Seven threaded bosses rise from an inner fuel tank through the deck of the basin round it. The deck's holes are oversize, so that it drops over all seven at once. This part closes the gap round one of the two smallest bosses.

- The boss is 35 mm in diameter and stands 28 mm above the deck's upper face.
- The hole in the deck is 45 mm across. The deck is 3 mm steel.
- The boss may stand anywhere in the hole, so up to 5 mm off centre.
- The joint must hold air at 0.21 bar from below, which pushes on the open gap with about 13 N.
- The deck here is under a ventilated housing. Damp air and spilt diesel reach it.
- Each set takes two, which makes 600 a year.

The gap is never even, so the part has to follow the boss and not the hole. A loose flat ring does that: it slides down the boss once the deck is in place, and lies wherever the boss happens to stand.

Its bore is 35.2 mm, which leaves 0.1 mm round the boss, a gap that a weld closes easily. The outside is 75 mm. Centred, the ring laps the deck by 15 mm all round. With the boss hard against one side of the hole, 10 mm still remains on the far side, enough for a fillet weld clear of the hole's edge.

The pressure hardly loads it, so I choose the thickness for welding: 3 mm S235, like the deck. The rings are laser cut flat. One seam runs round the boss and one round the rim, and paint follows after welding.

The model, in OpenSCAD:

```openscad
// Small port collar.

$fn = 96;

LINER_T = 3;
COLLAR_WIDTH = 20;
COLLAR_PLAY = 0.2;
PORT_OUTSIDE = 35;

eps = 0.01;

module ring(inner, outer, z0, z1) {
    translate([0, 0, z0])
        difference() {
            cylinder(d = outer, h = z1 - z0);
            translate([0, 0, -eps])
                cylinder(d = inner, h = z1 - z0 + 2 * eps);
        }
}

ring(PORT_OUTSIDE + COLLAR_PLAY, PORT_OUTSIDE + 2 * COLLAR_WIDTH, 0, LINER_T);
```
